Design the hood that covers and carries the scrubbing roller of a floor-washing robot, 150 a year, always wet. From the floor under the roller's axis, with y to the rear, the roller is 75 mm across and 306 mm long at height 36; an 8 mm spray tube lies at y −44, height 50, with its 5 mm feed rising at x −50; and a litter tray reaches back to y 76.6 and slides on a T rail at height 23, whose head is 8.2 mm high and ends at y 81.6. End plates 324 mm apart are each held by two M5 screws at (y −31, height 71) and (34, 72), two 10 mm guide pins with M5 threads stand on top at (x ±100, y 34), the hood must rise 13 mm under a plate at height 92, from which two brush drives hang at (x ±92, y −52), each with a flange 59 mm across down to height 90 and a pulley 27 mm across down to 78, and the roller can drag with 55 N at the floor.

Roller, spray tube and tray all run the full width, so one section serves throughout. I saw it from an aluminium extrusion, 324 mm long; bent sheet would have no thickness for the end threads.

The top is at 79 mm, which leaves the 13 mm of rise. Toward the front it steps down to 76 and then 61 mm, so that the raised hood stays 1 mm below the brush drives' flanges and 4 mm below their pulleys. The roof over the roller is at 75 mm, 1.5 mm above the free tufts at 73.5. The front wall is 3 mm thick and wraps round the spray tube. The rear wall is 7 mm, enough to hold the T slot with 0.4 mm of play and 2 mm behind it.

Metal is left only where something is fastened: at the M5 end threads, 20 mm deep, and under the pins, where it is 13 mm thick. Each pin stands in a seat 10 mm wide and 3 mm deep. At full drag its screw holds 55 × 79/2/5 = 435 N. Powder coating protects the wet surfaces; the pin seats and the threads are masked, as a coat of some 0.07 mm would keep the pins out.

CAD program (OpenSCAD, mm):

```openscad
// Washing head. Origin: the floor under the roller.

$fn = 96;

SIDES = [-1, 1];
PITCH = 0.8;  // ISO 261 coarse thread, M5
CLEAR = 5.5;  // ISO 273 medium clearance hole, M5
HEAD_X = 162;
HOOD_Z = 66;
HOOD_TOP = 79;
CHEEK_Z = 16;
HEAD_BOLTS = [[-31, 71], [34, 72]];
HEAD_PINS = [for (s = SIDES) [s * 100, 34]];
PIN_D = 10;
PIN_SEAT = 3;
SPRAY = [-44, 50];
SPRAY_STUB_X = -50;
HOOD_BACK = 77;
LITTER_RAIL_Z = 23;
eps = 0.01;


module pane(u0, u1, v0, v1) {
    translate([u0, v0]) square([u1 - u0, v1 - v0]);
}


module holes(spots, d, a, b) {
    for (p = spots)
        translate([p[0], p[1], a]) cylinder(d = d, h = b - a);
}


// A blind thread at its major diameter, with the core hole three pitches deeper.
// Its mouth is at the origin and it goes down.
module tapped(size, depth) {
    translate([0, 0, -depth]) cylinder(d = size, h = depth + eps);
    translate([0, 0, -depth - 3 * PITCH]) cylinder(d = size - PITCH, h = 3 * PITCH + eps);
}


// The T on the litter tray's back, or its slot with so much room.
module litter_rail(play = 0) {
    pane(HOOD_BACK - 1, HOOD_BACK + 3, LITTER_RAIL_Z - 1.7 - play, LITTER_RAIL_Z + 1.7 + play);
    pane(HOOD_BACK + 2.4 - play, HOOD_BACK + 4.6 + play, LITTER_RAIL_Z - 4.1 - play, LITTER_RAIL_Z + 4.1 + play);
}


// One extruded profile: the hood over spray bar, roller and litter tray.
// It is thick where the cheeks and the pins are screwed to it.
module head_section() {
    outside = [
        [-53, 25], [-53, 54], [-46, 61], [-37, 61], [-37, 76], [-22, 76], [-20, 78],
        [25, 78], [25, HOOD_TOP], [43, HOOD_TOP], [43, 69],
        [HOOD_BACK + 7, 35], [HOOD_BACK + 7, CHEEK_Z]
    ];
    inside = [
        [-50, 25], [-50, 53], [-45, 58], [-36, 58], [-19, 75], [21, 75],
        [26, HOOD_Z], [42, HOOD_Z], [HOOD_BACK, 37], [HOOD_BACK, CHEEK_Z]
    ];
    difference() {
        polygon(concat(outside, [for (i = [len(inside) - 1 : -1 : 0]) inside[i]]));
        litter_rail(0.4);
    }
}


difference() {
    rotate([90, 0, 90])
        linear_extrude(height = 2 * HEAD_X, center = true)
            head_section();
    holes(HEAD_PINS, PIN_D, HOOD_TOP - PIN_SEAT, HOOD_TOP + eps);
    holes(HEAD_PINS, CLEAR, HOOD_Z - eps, HOOD_TOP + eps);
    holes([[SPRAY_STUB_X, SPRAY[0]]], CLEAR, SPRAY[1], HOOD_Z);
    for (s = SIDES, p = HEAD_BOLTS)
        translate([s * HEAD_X, p[0], p[1]])
            rotate([0, s * 90, 0])
                tapped(5, 20);
}
```
